Design the seat to which a towing vehicle's hitch is bolted. When the hitch is off, a battery drawer slides out over the same surface, so its top must be flat and level with the drawer's bed at z = 128.

Datum: z from the floor, x from the centre line, y aft from a line 60 mm behind the drive axle.
- Hitch foot: 8 thick, four 11 mm holes at x = ±90, y = 223 and 263.
- Below: a lengthwise plate on the centre line, cut down to suit you from y = 205 back.
- Behind: a flange 4 thick, top at z = 124, front edge at y = 305, with a slot 40.25 wide and 8 deep on the centre line.
- Two prop spindles at x = ±35, y = 280, end at z = 99 and are turned from above with a 5 mm hexagon key.

Rear casters and their arms reach z = 107 at rest and z = 122 at full swing; above z = 100 they stay outside x = ±136. The proof pull is 2 kN aft at z = 158. Dry indoor use; 120 a year.

Nobody can hold a nut under the pad once the chassis is closed, so the hitch screws need threads in the pad itself. That sets the thickness: 12 mm of S235 gives an M10 screw 1.2 diameters of thread. The pull acts 30 mm above the pad and tips the foot with 60 N m. Even if one pair of screws held that over their 40 mm pitch, each would see 750 N.

The plate is 250 × 100, laser cut and welded onto the lengthwise plate. It reaches 35 mm beyond the screws on each side, and ends 11 mm short of the casters' inner sides, since at full swing they rise 6 mm past its underside. A tongue 40 wide and 8 long enters the flange's slot and locates the pad for welding. The M10 holes are tapped after that, so that heat doesn't spoil them.

Two 12 mm holes let the key reach the props. Outer corners have a radius of 6, and the blank is tumbled, because the drawer and hands pass over its edges.

The part in CadQuery (millimetres):

```python
"""Hitch pad. Lies in the step of the spine, with its tongue in the rear wall's flange; the battery tray slides out over it, and the props are turned through it."""

import cadquery as cq

SIDES = (1, -1)  # left, right
PLATE_T = 12
PROPS = [(side * 35, 280) for side in SIDES]
ACCESS_D = 12  # holes through which a straight key reaches
HITCH_Z = 128
HITCH_PAD, HITCH_PAD_Y, PAD_TONGUE = (250, 100), 255, (40, 8)
HITCH_SCREWS = [(side * 90, HITCH_PAD_Y + y) for side in SIDES for y in (-32, 8)]  # the drawbar swings over their low heads

rear = HITCH_PAD_Y + HITCH_PAD[1] / 2

tongue = (
    cq.Workplane("XY", origin=(0, rear, HITCH_Z - PLATE_T))
    .box(*PAD_TONGUE, PLATE_T, centered=(True, False, False))
    .edges("|Z and >Y")
    .fillet(2)
)

pad = (
    cq.Workplane("XY", origin=(0, HITCH_PAD_Y, HITCH_Z - PLATE_T))
    .box(*HITCH_PAD, PLATE_T, centered=(True, True, False))
    .edges("|Z")
    .fillet(6)
    .union(tongue)
    .faces(">Z")
    .workplane(origin=(0, 0, HITCH_Z))
    .pushPoints(HITCH_SCREWS)
    .hole(10)
    .faces(">Z")
    .workplane(origin=(0, 0, HITCH_Z))
    .pushPoints(PROPS)
    .hole(ACCESS_D)
)

result = pad
```
